- Moving table of a slide. Datum: centre of its block seats; x along, y across, z up. Top at most 16 above.
- Four guide blocks, 57 x 34, centred (±44, ±48), each with M4 threads on a 26 square.
- Nut housing, 28 x 68, on the same plane: M4 at (±9.5, ±28), 4 mm dowels at (0, ±28) standing 6 proud. It fixes the table's position; the blocks must not.
- Nut flange, x = −24 to −14, rises 2 above the seats, 32 wide.
- 16 mm screw below, top at z = −10. Base walls at y = ±66 to ±70, top at z = −8.
- Bumpers 12 across, M4 studs 8 long, on faces at x = ±70.5, centred y = ±23.5, z = −11.
- Fixtures: M6 at (0 and ±52, ±13); M5 at (±7, ±56).
- 2,000 N down, 2,000 N thrust. 600 a year.

Block seats and nut housing seat share one plane, so I cut them and the dowel holes from below in one set-up. The table is milled from 6061-T6 plate, 155 x 140 mm, and anodised with the dowel holes masked.

The deck is 8 mm thick. Taken as a plain plate on a 96 mm span, it sees 29 MPa under 2,000 N. M4 heads sink 4.5 mm. Their 4.5 mm holes leave 0.25 mm each way, so the dowels place the table and the blocks follow.

Under each end the deck thickens to 17 mm, 1 mm above the screw, which gives the outer M6 threads their depth. Beside the screw, ribs 13 mm wide go down to 25 mm below the top and back the bumpers' whole faces. Between these pads the underside is open for the nut, with a pocket 3 mm deep over its flange.

Skirts 4 mm wide hang over the base walls with a 1 mm gap.

The model, in CadQuery:

```python
"""Carriage. z runs from its top face, 8 above the block seats."""

import math
import cadquery as cq

PITCH = {3: 0.5, 4: 0.7, 5: 0.8, 6: 1.0}
CLEAR = {3: 3.4, 4: 4.5, 5: 5.5, 6: 6.6}
CBORE = {4: (7.5, 4.5), 5: (9.5, 5.5)}
THREAD_DEPTH = {3: 8, 4: 10, 5: 12, 6: 8}  # blind threads
WIDTH = 140
WALL = 4
RAIL_Y = 48
BLOCK_X = 44
BLOCK_SQUARE = 26
FLANGE_T = 10
CARRIAGE_L, DECK_T, SKIRT_H, CARRIAGE_R = 155, 8, 15, 1
PAD_L, PAD_W, PAD_T, NUT_BAY_L = 141, 60, 17, 64
CARRIAGE_T, RIB_W = 25, 13  # a rib each side of the screw backs the bumpers
FLANGE_BAY, FLANGE_BAY_DEPTH, FLANGE_BAY_R = (14, 42), 3, 4.5
GROOVE_Z, GROOVE_W, GROOVE_DEPTH = -6, 1.5, 1
BLOCK_SCREWS = [(sx * BLOCK_X + i * BLOCK_SQUARE / 2, sy * RAIL_Y + j * BLOCK_SQUARE / 2)
                for sy in (1, -1) for j in (1, -1) for sx in (1, -1) for i in (sx, -sx)]
NUT_SCREWS = [(x, y) for y in (28, -28) for x in (9.5, -9.5)]
DOWELS = [(0, y) for _, y in NUT_SCREWS[::2]]
DOWEL_SLIP = 4.03
LOAD_M6 = [(x, y) for y in (13, -13) for x in (-52, 0, 52)]
LOAD_M5 = [(x, y) for y in (56, -56) for x in (-7, 7)]
MARK_D, MARK_DEPTH = 2, 3
MARKS = [(0, 0)] + [(x, y) for y in (67.5, -67.5) for x in (-29, 0, 29)]
BUMPER_Z = -19
BUMPER_YS = [side * (PAD_W - RIB_W) / 2 for side in (1, -1)]
BUMPERS = [cq.Location((s * PAD_L / 2, y, BUMPER_Z), (0, s * 90, 0)) for s in (-1, 1) for y in BUMPER_YS]
NUT_HOUSING_L = 28  # its H7 bore centres the nut's g6 body
FLANGE_X = -NUT_HOUSING_L / 2 - FLANGE_T / 2


def symmetric(half):
    return half + [(-y, z) for y, z in reversed(half)]


def drilled(tapped):
    """Depth of the core hole under a blind thread."""
    return THREAD_DEPTH[tapped] + 3 * PITCH[tapped]


def blind_hole(d, depth, mouth_d=0, mouth_depth=0, point=140):
    """A drilled hole with its point, and a tapped or reamed mouth, down from z = 0."""
    mouth = [(mouth_d / 2, 0), (mouth_d / 2, -mouth_depth), (d / 2, -mouth_depth)] if mouth_d else [(d / 2, 0)]
    return turned([(0, 0), *mouth, (d / 2, -depth), (0, -depth - d / 2 / math.tan(math.radians(point / 2)))])


def tapped_hole(m):
    return blind_hole(m - PITCH[m], drilled(m), m, THREAD_DEPTH[m])


def turned(profile):
    """A solid of revolution about z from (radius, z) corners."""
    return cq.Workplane("XZ").polyline(profile).close().revolve(360, (0, 0, 0), (0, 1, 0))


side, rib = WIDTH / 2, PAD_W / 2 - RIB_W
grooves = (
    cq.Workplane("YZ")
    .pushPoints([(side, GROOVE_Z), (-side, GROOVE_Z)])
    .rect(2 * GROOVE_DEPTH, GROOVE_W)
    .extrude(CARRIAGE_L / 2, both=True)
)
envelope = (
    cq.Workplane("XY")
    .rect(CARRIAGE_L, WIDTH)
    .extrude(-CARRIAGE_T)
    .edges("|Z")
    .fillet(CARRIAGE_R)
)
bays = (
    cq.Workplane("XY", origin=(0, 0, -DECK_T))
    .pushPoints([(s * (PAD_L + NUT_BAY_L) / 2, 0) for s in (-1, 0, 1)])
    .rect(NUT_BAY_L, PAD_W)
    .extrude(-CARRIAGE_T)
)
flange_bay = (
    cq.Workplane("XY", origin=(FLANGE_X, 0, -DECK_T))
    .rect(*FLANGE_BAY)
    .extrude(FLANGE_BAY_DEPTH)
    .edges("|Z")
    .fillet(FLANGE_BAY_R)
)

plate = (
    cq.Workplane("YZ")
    .polyline(symmetric([(rib, -PAD_T), (rib, -CARRIAGE_T), (PAD_W / 2, -CARRIAGE_T), (PAD_W / 2, -DECK_T), (side - WALL, -DECK_T),
                         (side - WALL, -SKIRT_H), (side, -SKIRT_H), (side, 0)]))
    .close()
    .extrude(CARRIAGE_L / 2, both=True)
    .cut(grooves)
    .intersect(envelope)
    .cut(bays)
    .cut(flange_bay)
    .copyWorkplane(cq.Workplane("XY"))
    .pushPoints(BLOCK_SCREWS + NUT_SCREWS)
    .cboreHole(CLEAR[4], *CBORE[4])
)
for d, points in ((6, LOAD_M6), (5, LOAD_M5), (DOWEL_SLIP, DOWELS)):
    plate = plate.pushPoints(points).hole(d)
for x, y in MARKS:
    plate = plate.cut(blind_hole(MARK_D, MARK_DEPTH).translate((x, y, 0)))
for bumper in BUMPERS:
    plate = plate.cut(cq.Workplane(obj=tapped_hole(4).val().moved(bumper)))

result = plate
```
